A 25 mm shaft in a robot's wrist turns at up to 3,300 rpm in two 9 mm wide bearings whose inner rings stand 8 mm apart, and between them a 28 × 37 × 6 mm lip seal holds back gear oil. The seal begins 1.5 mm from the bearing on the oil side, with its lip toward the oil; seal and both bearings are already in their housing when the shaft is pressed through from the dry side, and its leading end has a keyseat and a circlip groove that would cut a lip. Provide the running surface for the lip, 1,500 times a year.

The lip must be covered before the grooved shaft arrives, so its track is a loose ring that waits inside the seal and is then taken along by the shaft.

At 28 mm and 3,300 rpm the lip rubs at 4.8 m/s, which calls for a hard, ground surface. With only 1.5 mm of wall I choose bearing steel 100Cr6, turned from tube, hardened, and ground inside and out.

The sleeve is 8 mm long and fills the gap between the inner rings, so it also spaces them. Its first 2.5 mm is a cone from 26.4 to 28 mm. That end goes first through the seal's back and opens the lip gently. The lip then rests about 0.8 mm beyond the cone, on the full diameter.

The bore is 25 mm, a light press on the shaft's k5 seat. It has a 0.3 mm chamfer at the dry end, where the shaft enters.

The model, in CadQuery:

```python
"""Seal sleeve. Heights count from the apex of a gear on the oil side: the oil-side bearing ends at z = 53, where the sleeve begins, and +z looks to the dry side."""

import cadquery as cq

BEARINGS = {"6002": (15, 32, 9), "6002RS": (15, 32, 9), "6202RS": (15, 35, 11), "3202RS": (15, 35, 15.9), "6905": (25, 42, 9), "6905RS": (25, 42, 9),
            "6906RS": (30, 47, 9), "6807RS": (35, 47, 7), "6907RS": (35, 55, 10), "6813RS": (65, 85, 10)}  # RS: sealed and greased; the others run in oil
SEALS = {"Countershaft seal": (20, 28, 6), "Tube seal": (28, 37, 6), "Inner shaft seal": (16, 22, 3), "Pivot shaft seal": (20, 28, 6), "Swivel seal": (65, 80, 8)}
MITRE_BACK = 44
BELT_WIDTH = 12
BELT_PLAY = 1
PULLEY_FLANGE = 1
BELT_6_Z = 78.5
LOWER_DECK = BELT_6_Z - (BELT_WIDTH + BELT_PLAY) / 2 - PULLEY_FLANGE - 1  # each pulley stands right on a bearing


def turned(profile):
    """A profile of (radius, height) revolved about the z axis."""
    return cq.Workplane("XZ").polyline(profile).close().revolve(360, (0, 0), (0, 1))


TUBE_TRACK = SEALS["Tube seal"][0]
TRACK_Z = MITRE_BACK + BEARINGS["6002"][2]  # where the cone begins, from a gear's apex
TRACK_CONE = 2.5
SHORT_BEARING_Z = LOWER_DECK - BEARINGS["6002RS"][2]
TUBE_CONE = [(TUBE_TRACK / 2 - 0.8, TRACK_Z), (TUBE_TRACK / 2, TRACK_Z + TRACK_CONE), (TUBE_TRACK / 2, SHORT_BEARING_Z)]
SEAL_SLEEVE = TUBE_CONE + [(12.8, SHORT_BEARING_Z), (12.5, SHORT_BEARING_Z - 0.3), (12.5, TRACK_Z)]  # lies in its seal before the shaft is pressed through it

result = turned(SEAL_SLEEVE)
```
